- Job: second reduction wheel of a micro servo's gear train, together with the pinion that drives the third. It turns at up to 1,350 rpm and carries 0.069 N m at stall.
- Datum: the floor under the gear, height 0.
- It runs on a 0.98 mm hardened pin, which rises from a fixed post 2.2 mm across and 0.7 high.
- A fixed boss above begins at 3.7.
- Driver: 12 teeth, module 0.2, 20 degrees, shifted +0.4, 5.2 mm away, from 0 to 1.4. Ratio 40:12.
- Driven wheel: 42 teeth, module 0.2, 25 degrees, shifted -0.35, also 5.2 mm away, from 1.4 to 3.4. Ratio 42:10.
- Greased, in a sealed chamber.
- The maker's gear cutters start at module 0.3.
- Yearly need: 10,000.

Both meshes lie on the same side, one above the other, so the 40-tooth wheel has to end below the driven one. It occupies 0.2 to 1.2, leaving 0.2 mm of air on each side. The 10-tooth pinion carries on to 3.6, past the whole 2 mm face it drives, and leaves 0.1 mm of end play under the boss.

The underside is hollowed to 2.5 mm across so that the gear drops over the post and rides on its top. That keeps 2.9 mm of bore on the pin.

The pinion's root circle is 1.66 mm and the bore 1.0, so only 0.33 mm of metal remains, with 0.069 / 0.001 = 69 N on the teeth. That calls for hardened steel: stainless 420, moulded in one piece because module 0.2 is below the shop's cutters. Bore and length are finished after sintering.

The model, in CadQuery:

```python
"""Second gear, on the Z axis. Heights count from the servo's bottom face: the floor under the gear, the brief's 0, is at Z_BRIDGE = 15.6."""

import math
import cadquery as cq

STAGES = [(0.2, 8, 40, 0.8), (0.2, 12, 40, 1), (0.2, 10, 42, 2), (0.3, 10, 30, 3.4)]
PRESSURE_ANGLES = [25, 20, 25, 25]
SHIFTS = [0.3, 0.4, 0.35, 0.3]  # of each pinion outward and its wheel inward, in modules
TOPPINGS = [0.15, 0.05, 0.12, 0.05]  # taken off each pinion's tips to leave them a land, in modules
BACKLASH = [0.05, 0.04, 0.03, 0.025]  # 0.5 degrees at the output
TIP_CLEARANCE, ROOT_FILLET = 0.2, 0.35  # in modules
FACING = [0, 0.5, 0, 0]  # turns from +X to where each pinion meets its wheel
FACES = [face for *_, face in STAGES]
Z_BRIDGE = 15.6
Z_END_POST = 16.3
WHEEL_GAP = 0.2
Z_SECOND_WHEEL = Z_BRIDGE + WHEEL_GAP
Z_THIRD_WHEEL = Z_SECOND_WHEEL + FACES[1] + WHEEL_GAP
Z_OUTPUT_WHEEL = Z_THIRD_WHEEL + FACES[2] + WHEEL_GAP
END_POST_D = 2.2
POST_GAP = 0.15
END_BORE_D = 1


def polar(radius, angle):
    return radius * math.cos(angle), radius * math.sin(angle)


def gear_outline(stage, teeth, shift, addendum, dedendum, phase):
    """Involute teeth with rounded roots; the first stands phase pitches from +X."""
    module, angle = STAGES[stage][0], math.radians(PRESSURE_ANGLES[stage])
    pitch_r, fillet_r = module * teeth / 2, module * ROOT_FILLET
    base_r, tip_r, root_r = pitch_r * math.cos(angle), pitch_r + module * addendum, pitch_r - module * dedendum
    thickness = module * (math.pi / 2 + 2 * shift * math.tan(angle)) - BACKLASH[stage] / 2

    def half(radius):
        roll = math.acos(min(1, base_r / radius))
        return thickness / (2 * pitch_r) + math.tan(angle) - angle - math.tan(roll) + roll

    # The fillet touches the root circle and the flank, which runs radially inside the base circle
    centre_r = root_r + fillet_r
    if centre_r > math.hypot(base_r, fillet_r):
        foot_r, spread = math.hypot(base_r, math.sqrt(centre_r ** 2 - base_r ** 2) - fillet_r), half(centre_r) + fillet_r / base_r
    else:
        foot_r, spread = math.sqrt(centre_r ** 2 - fillet_r ** 2), half(base_r) + math.asin(fillet_r / centre_r)
    arcs, step = 2 if shift > 0 else 1, 2 * math.pi / teeth  # a pinion's flank is the more curved
    flank = [foot_r + (tip_r - foot_r) * k / (2 * arcs) for k in range(2 * arcs + 1)]
    outline = cq.Workplane("XY").moveTo(*polar(root_r, phase * step - spread))
    for middle in ((k + phase) * step for k in range(teeth)):
        rising = [polar(r, middle - half(r)) for r in flank]
        falling = [polar(r, middle + half(r)) for r in reversed(flank)]
        outline = outline.radiusArc(rising[0], fillet_r)
        for k in range(arcs):
            outline = outline.threePointArc(*rising[2 * k + 1:2 * k + 3])
        outline = outline.threePointArc(polar(tip_r, middle), falling[0])
        for k in range(arcs):
            outline = outline.threePointArc(*falling[2 * k + 1:2 * k + 3])
        outline = outline.radiusArc(polar(root_r, middle + spread), fillet_r)
        outline = outline.threePointArc(*[polar(root_r, middle + a) for a in (step / 2, step - spread)])
    return outline.close()


def addenda(stage):
    """Of pinion and wheel, in modules."""
    return 1 + SHIFTS[stage] - TOPPINGS[stage], 1 - SHIFTS[stage]


def pinion_outline(stage):
    teeth, (pinion, wheel) = STAGES[stage][1], addenda(stage)
    return gear_outline(stage, teeth, SHIFTS[stage], pinion, wheel + TIP_CLEARANCE, FACING[stage] * teeth)


def wheel_outline(stage):
    teeth, (pinion, wheel) = STAGES[stage][2], addenda(stage)
    return gear_outline(stage, teeth, -SHIFTS[stage], wheel, pinion + TIP_CLEARANCE, (FACING[stage] + 0.5) * teeth + 0.5)


def slab(outline, z0, z1):
    """Extrudes an outline from one height to another."""
    return outline.extrude(z1 - z0).translate((0, 0, z0))


def round_step(diameter, z0, z1):
    return cq.Workplane("XY", origin=(0, 0, z0)).circle(diameter / 2).extrude(z1 - z0)


wheel, pinion = wheel_outline(1), pinion_outline(2)
z_wheel_top, z_end = Z_SECOND_WHEEL + FACES[1], Z_OUTPUT_WHEEL

result = (
    slab(wheel, Z_SECOND_WHEEL, z_wheel_top)
    .union(slab(pinion, z_wheel_top, z_end))
    .cut(round_step(END_POST_D + 2 * POST_GAP, Z_SECOND_WHEEL, Z_END_POST))
    .cut(round_step(END_BORE_D, Z_END_POST, z_end))
)
```
